A stepper motor swings the heads of a ball robot from side to side through this pinion and an acetal sector. The motor hangs shaft down.

Datum: the sector's lower face, up positive.

- Sector: module 1, 150 teeth, 20° pressure angle, 8 mm thick, axis 87.5 mm from the motor's.
- Motor shaft: 5 mm, ending at −11, with a flat 2 mm from its axis everywhere below +4.
- Motor torque: 0.42 N m, reversing at every ball.
- Speed up to 120 rpm; no lubrication after assembly.
- Room: a plate lies above at +9; posts leave a radius of 15 mm free round the shaft, and 13 mm from −9 down to −20.
- The pinion must come off the shaft for service.
- Needed: 1,500 a year.

The centre distance settles the tooth count: 2 × 87.5 − 150 = 25 teeth, a 6:1 reduction. Brass runs well dry against acetal, and it turns, hobs and taps easily. The motor's 0.42 N m makes 34 N at the 12.5 mm pitch radius. On an 8 mm face that is about 12 MPa at the tooth's root, so the face need be no wider than the sector.

Only 1 mm is free above the teeth, so the hub goes below: 15 mm across and 9 long, ending 2 mm before the shaft does. An M4 set screw crosses it at half height and bears on the shaft's flat, clear of the teeth and open to a key from the side. With 5.5 mm from flat to rim, a 5 mm screw stays sunk.

The blank and its 5.02 mm bore are turned in one chucking, so the teeth hobbed on it run true to the shaft.

The model, in build123d:

```python
"""Pinion."""

import math
from build123d import *

CUT = Mode.SUBTRACT
PINION_Z = 25
GEAR_W = 8


def polar(r, degrees, centre=(0, 0)):
    return centre[0] + r * math.cos(math.radians(degrees)), centre[1] + r * math.sin(math.radians(degrees))


def disc(d, *places):
    with BuildSketch() as sketch:
        with Locations(*(places or [(0, 0)])):
            Circle(d / 2)
    return sketch.sketch


def path(*points):
    """A closed outline of lines; a point (x, y, "arc") is the middle of an arc between its neighbours."""
    with BuildSketch() as sketch:
        with BuildLine():
            for before, point, after in zip(points[-1:] + points[:-1], points, points[1:] + points[:1]):
                if len(point) == 3:
                    ThreePointArc(before, point[:2], after)
                elif len(after) == 2 and math.dist(point, after) > 1e-6:
                    Line(point, after)
        make_face()
    return sketch.sketch


def rise(sketch, z0, z1, taper=0, mode=Mode.ADD, on=Plane.XY, edge=0):
    """Extrudes a sketch from z0 to z1 over the plane 'on'. It narrows by taper degrees, and its far edge is rounded by edge."""
    solids = []
    for face in sketch.faces():
        with BuildPart() as feature:
            extrude(face, abs(z1 - z0), dir=(0, 0, 1))
            if taper:
                draft(feature.faces().sort_by(Axis.Z)[1:-1], Plane.XY, taper)
            if edge:
                fillet(feature.faces().sort_by(Axis.Z)[-1].outer_wire().edges(), edge)
        solid = feature.part.solid()
        solids.append(on.location * Pos(0, 0, z0) * (solid if z1 > z0 else solid.mirror(Plane.XY)))
    add(solids, mode=mode)


def bore(d, places, z0, z1, on=Plane.XY):
    rise(disc(d, *places), z0, z1, mode=CUT, on=on)


def half_tooth(teeth, module, r, play):
    """Half the angle of a 20 degree involute tooth at radius r, in degrees."""
    involute = lambda a: math.tan(a) - a
    base = teeth * module / 2 * math.cos(math.radians(20))
    return math.degrees((math.pi / 2 - play / module) / teeth + involute(math.radians(20)) - involute(math.acos(min(base / r, 1))))


def spur_teeth(teeth, which, first, play):
    """Points for path(): the teeth 'which' of a module 1 gear whose tooth 0 points to 'first' degrees."""
    pitch, points = teeth / 2, []
    for k in which:
        at = lambda r, side: polar(r, first + 360 * k / teeth + side * half_tooth(teeth, 1, r, play))
        low = max(pitch - 1.25, pitch * math.cos(math.radians(20)))
        points += [at(pitch - 1.25, -1), at(low, -1), (*at(pitch, -1), "arc"), at(pitch + 1, -1), at(pitch + 1, 1), (*at(pitch, 1), "arc"), at(low, 1), at(pitch - 1.25, 1)]
    return points


def radial(degrees, z):
    """The plane whose normal points away from the z axis, at that angle and height."""
    return Plane((0, 0, z), x_dir=(0, 0, 1), z_dir=(*polar(1, degrees), 0))


ORIGIN = [(0, 0)]
PINION_HUB, PINION_BORE = (15, 9), 5

with BuildPart() as part:
    rise(path(*spur_teeth(PINION_Z, range(PINION_Z), 0, 0.05)), 0, GEAR_W)
    rise(disc(PINION_HUB[0]), 0, -PINION_HUB[1])
    bore(PINION_BORE + 0.02, ORIGIN, -PINION_HUB[1], GEAR_W)
    bore(4, ORIGIN, 0, PINION_HUB[0] / 2, radial(0, -PINION_HUB[1] / 2))  # M4

result = part.part
```
